We need the shaft that carries two opposed eccentrics in a conveyor drive, 300 a year. Measure along it from the frame's mid-plane, with the belt side negative.

- Bearings: two inserts of bore 35, centred at ±78, inner rings out to ±103.4, locked by set screws.
- Eccentrics: bore 36, 35 long, at -40 to -5 and -1 to 34. Keys 10 x 8 x 32, 180° apart, each on the side of its eccentric's throw. Each is pressed on from its own end and must not creep along the shaft.
- Sprocket: on a taper bush of bore 30, from -140 to -114.6, key 8 x 7 x 22 in line with the first eccentric's. The bush needs a positive stop.
- Loads: belt 3,100 N at -124; rods 2,500 N each, opposed, at -22 and 17; torque up to 98 N m.

The fitter must be able to see the angle of the second eccentric's throw from the plain end. Dry running, with a load that reverses every turn.

Belt and rods together bend the shaft with about 132 N m near -40. On the 33.7 mm bottom of a snap-ring groove that is 35 MPa, before the notch effect. As the load reverses and there are grooves and keyways, I choose 42CrMo4, turned from bar, with milled keyways and ground seats.

The diameter rises from both ends to a 42 mm shoulder, 4 wide, between the eccentrics. Each eccentric stops there, and a snap ring holds its other end.

The eccentric seats are 36.02 for a light press, but only 26 long. The 32 mm keys reach past them, so the key enters before the seat grips and the angle is already set. The journals are 34.98, so the inserts slide on.

The belt end steps down to 30 at -114.6, and that step locates the bush. A 6 mm hole in the plain end marks the second throw.

The model, in CadQuery:

```python
"""Crankshaft. Each eccentric goes on from its own end, against the shoulder in the middle."""

import math
import cadquery as cq

CHAMFER, LEAD_IN = 1, 0.5
HALF_W = 16
BELT_MID = -124
BELT_OUT = BELT_MID - HALF_W
BUSH_L = 25.4
CLIP_SHAFT = (33.7, 1.5, 2.3)
CLIP_PLAY = 0.1
SLIP = 0.02
LIGHT_PRESS = 0.02
SHAFT_D = 35
SHAFT_END = 111
CRANK_START = -144
END_D, END_SHOULDER = 30, BELT_OUT + BUSH_L  # the bush stands against this shoulder
HUB_D, HUB_SEAT_L, HUB_RAMP, SHOULDER_D, SHOULDER_L = 36, 26, 2, 42, 4  # the keys reach past the seats, and enter first
CENTRE_D, MARK_D, MARK_R, MARK_L = 5, 6, 12, 8
HUB_KEY = (10, 8, 32)
BUSH_KEY = (8, 7, 22)
KEY_PROUD = 3
KEY_TIGHT = 0.03
ECCENTRIC_L = 35
SHOULDER_AT = -5
ECCENTRIC_AT = (SHOULDER_AT - ECCENTRIC_L, SHOULDER_AT + SHOULDER_L)
HUB_SEATS = (SHOULDER_AT - HUB_SEAT_L, ECCENTRIC_AT[1] + HUB_SEAT_L)
CRANK_KEYS = [(BUSH_KEY, END_D, BELT_OUT + BUSH_KEY[2] / 2, 0), *((HUB_KEY, HUB_D, z + ECCENTRIC_L / 2, a) for z, a in zip(ECCENTRIC_AT, (0, 180)))]


def turned(*profile):
    """A solid of revolution from (diameter, z)."""
    return cq.Workplane("XZ").polyline([(d / 2, z) for d, z in profile]).close().revolve(360, (0, 0), (0, 1))


def keyway(key, d, z, angle):
    """The cutter for a shaft's keyway, standing on its floor."""
    width, height, length = key
    return (
        cq.Workplane("YZ", origin=(d / 2 + KEY_PROUD - height, 0, z))
        .slot2D(length, width - KEY_TIGHT, 90)
        .extrude(height)
        .rotate((0, 0, 0), (0, 0, 1), angle)
    )


journal, seat, (a, b) = SHAFT_D - SLIP, HUB_D + LIGHT_PRESS, HUB_SEATS
centre_depth = CENTRE_D * math.cos(math.pi / 6)

# Each seat is smaller than the one behind it
part = turned(
    (0, CRANK_START + centre_depth),
    (CENTRE_D, CRANK_START),
    (END_D - 2 * CHAMFER, CRANK_START),
    (END_D, CRANK_START + CHAMFER),
    (END_D, END_SHOULDER),
    (journal - 2 * LEAD_IN, END_SHOULDER),
    (journal, END_SHOULDER + LEAD_IN),
    (journal, a - HUB_RAMP),
    (seat, a),
    (seat, SHOULDER_AT),
    (SHOULDER_D, SHOULDER_AT),
    (SHOULDER_D, ECCENTRIC_AT[1]),
    (seat, ECCENTRIC_AT[1]),
    (seat, b),
    (journal, b + HUB_RAMP),
    (journal, SHAFT_END - CHAMFER),
    (journal - 2 * CHAMFER, SHAFT_END),
    (CENTRE_D, SHAFT_END),
    (0, SHAFT_END - centre_depth),
)

for key, *place in CRANK_KEYS:
    part = part.cut(keyway(key, *place))

for z, way in ((ECCENTRIC_AT[0], -1), (ECCENTRIC_AT[1] + ECCENTRIC_L, 1)):
    groove = (
        cq.Workplane("XY", origin=(0, 0, z))
        .circle(SHOULDER_D / 2)
        .circle(CLIP_SHAFT[0] / 2)
        .extrude(way * (CLIP_SHAFT[1] + CLIP_PLAY))
    )
    part = part.cut(groove)

# timing hole on the side of the second eccentric's throw
part = part.faces(">Z").workplane(origin=(-MARK_R, 0, SHAFT_END)).hole(MARK_D, MARK_L)

result = part
```
